A control cabinet needs a mounting plate that is wired on the bench and then goes in through the door, past a mouth of 570 × 448. Datum: the plate's centre, x across, y up. Four M6 stand-offs behind are at (±260, ±198).

It carries eleven units, 16 kg in all, on M5 screws from the front:
- x -215, 55, 135, 215: y 172 and -2
- x -246, -9, 232: y -43 and -177
- x -196, -149, -102, -60: y -60.5 and -159.5
- x 54: y -53 and -167

A circuit board stands on four press-in pillars with 4.2 mm shanks, 110 × 70 apart, centred at (148, -110). The plate is earthed through the stand-offs. Nobody can get a nut on from behind. One per cabinet, 60 a year.

With no access behind, the screws need threads in the plate itself. That sets the thickness: 5 mm gives an M5 one full diameter of thread. The 16 kg would be happy with less.

The plate is S235, cut by laser with all its holes and then tapped, 24 threads in all. It is zinc-plated rather than painted, so the stand-offs meet bare metal and earth it.

At 550 × 420 it passes the mouth with 10 mm to spare at each side and 14 above and below. The four 6.6 mm holes for the stand-offs then sit 15 and 12 mm from the edges. Four 4.2 mm holes take the board's pillars. Corners have a 5 mm radius, kinder to wires and hands when it is slid in.

CAD program (build123d, mm):

```python
"""Chassis. The origin is the middle of the cabinet's underside, with z up and the door toward -y.
The plate's centre is at x = 0, z = 240, and its front face at y = 181."""

from collections import namedtuple
from build123d import *

V = Vector
X = V(1, 0, 0)
Y = V(0, 1, 0)
CUT = Mode.SUBTRACT
SIDES = (1, -1)


def frame(at, out):
    """The plane of a face at a point, with its normal out of the metal."""
    return Plane(at, Y if abs(out.X) > 0.9 else X, out)


def corners(at, axis, w, h):
    return [frame(at, axis).from_local_coords((a * w / 2, b * h / 2)) for a in SIDES for b in SIDES]


CLEAR = {3: 3.4, 4: 4.5, 5: 5.5, 6: 6.6, 8: 9, 10: 11, 12: 13.5, 16: 17.5}
CAB_D = 400
CHASSIS, CHASSIS_Z, CHASSIS_POSTS, POST_L = (550, 420, 5), 240, (520, 396), 14
CHASSIS_FACE = CAB_D / 2 - POST_L - CHASSIS[2]
Unit = namedtuple("Unit", "x z w h deep")
UNITS = {"Servo amplifier": Unit(-80, 325, 330, 160, 150), "Auxiliary amplifier": Unit(135, 325, 70, 160, 150), "Processor": Unit(215, 325, 60, 160, 130),
         "Mains filter": Unit(-246, 130, 50, 120, 80), "First contactor": Unit(-196, 130, 45, 85, 90), "Second contactor": Unit(-149, 130, 45, 85, 90), "Blower breaker": Unit(-102, 130, 45, 85, 80),
         "Branch breaker": Unit(-60, 130, 36, 85, 80), "Power supply": Unit(-9, 130, 60, 120, 115), "Safety relay": Unit(54, 130, 60, 100, 110),
         "Height controller": Unit(232, 130, 36, 120, 110)}
UNIT_LUG = 14
BOARD_HOLES = (110, 70)
BOARD_AT = V(148, CHASSIS_FACE, 130)


def pad(at, out, w, h, high, r=0, mode=Mode.ADD, taper=0, turn=0):
    with BuildSketch(frame(at, out)) as plan:
        RectangleRounded(w, h, r, rotation=turn) if r else Rectangle(w, h, rotation=turn)
    extrude(plan.sketch, high, mode=mode, taper=taper)


def drill(points, out, d, deep):
    with Locations(*[frame(p, out) for p in points]):
        Cylinder(d / 2, deep, align=(Align.CENTER, Align.CENTER, Align.MAX), mode=CUT)


CHASSIS_HOLES = corners(V(0, CHASSIS_FACE, CHASSIS_Z), -Y, *CHASSIS_POSTS)
lugs = lambda u: [s * (u.w / 2 - 30) for s in SIDES] if u.w > 100 else [0]
UNIT_HOLES = [V(u.x + x, CHASSIS_FACE, u.z + s * (u.h + UNIT_LUG) / 2) for u in UNITS.values() for x in lugs(u) for s in SIDES]

with BuildPart() as p:
    pad(V(0, CHASSIS_FACE, CHASSIS_Z), Y, *CHASSIS, 5)
    drill(CHASSIS_HOLES, -Y, CLEAR[6], CHASSIS[2])
    drill(UNIT_HOLES, -Y, 5, CHASSIS[2])
    drill(corners(BOARD_AT, -Y, *BOARD_HOLES), -Y, 4.2, CHASSIS[2])

result = p.part
```
